When a freezer's door shuts, the air inside cools and suction holds the door. A port through the door lets room air in. Its core is a tube that must never ice up.

- It passes through a plastic cup on the cold side and the steel skin on the warm side. Both have 12.4 mm holes, and their outer faces are 67.5 mm apart. The tube has to hold the cup against the door.
- A sleeve heater of 3 W, 12.05 mm in bore and 45 mm long, slides on from the warm side and starts 4.5 mm from the cup's face.
- A soft foam filter, 8.6 mm thick and 30 mm long, is pushed in from the warm side and must not travel through to the cold side.
- The free bore is at least 6 mm.
- There is 40 mm of room in front of the skin, and both ends can be reached during assembly.
- −86 °C on one side, room air on the other. 2,000 a year.

Ice forms first at the cold mouth, which the heater doesn't cover, so the tube has to conduct. In aluminium 6061-T6, 3 W over the last 4.5 mm costs only about 1 K.

The heater's bore sets the outside at 12 mm. A head 27 mm wide and 4 mm thick bears on the cup. The other end is threaded M12 × 1 for a thin nut on the door's skin, and at 76.5 mm under the head it reaches 9 mm past the skin, enough for a 6 mm nut. A slot, 2 mm wide and 1.5 mm deep, across the head lets a screwdriver hold the tube while the nut is tightened.

The bore is 8 mm from the warm end, so the 8.6 mm filter grips. For the 30 mm below the head and through it, the bore narrows to 7 mm. That step stops the filter and still leaves more than the 6 mm asked for.

It is turned from bar; only the slot is milled.

CAD program (build123d, mm):

```python
"""Port tube."""

from build123d import *

VENT_D = 12
VENT_BORE = 8
VENT_LENGTH = 76.5
VENT_HEAD = (27, 4)
VENT_NECK, VENT_SEAT = 7, 30  # the filter's seat
CUT, LOW = Mode.SUBTRACT, (Align.CENTER, Align.CENTER, Align.MIN)


def outline(*corners):
    """A polygon; a third number rounds that corner."""
    with BuildSketch() as shape:
        Polygon(*[c[:2] for c in corners], align=None)
        for x, y, r in (c for c in corners if len(c) > 2):
            fillet(shape.vertices().sort_by_distance((x, y, 0))[0], r)
    return shape.sketch


def turned(*profile):
    with BuildPart() as part:
        revolve(Plane.XZ * outline(*profile), Axis.Z)
    return part.part


def rooms(places, w, d, t):
    with Locations(*places):
        Box(w, d, t, align=LOW, mode=CUT)


r, bore, (head, high) = VENT_D / 2, VENT_BORE / 2, VENT_HEAD
with BuildPart() as tube:
    add(turned((bore, -VENT_LENGTH), (r - 0.7, -VENT_LENGTH), (r, 0.7 - VENT_LENGTH), (r, 0), (head / 2, 0), (head / 2, high), (VENT_NECK / 2, high), (VENT_NECK / 2, 0.3 - VENT_SEAT), (bore, -VENT_SEAT)))
    rooms([(0, 0, high - 1.5)], 2, 2 * head, 1.5)

result = tube.part
```
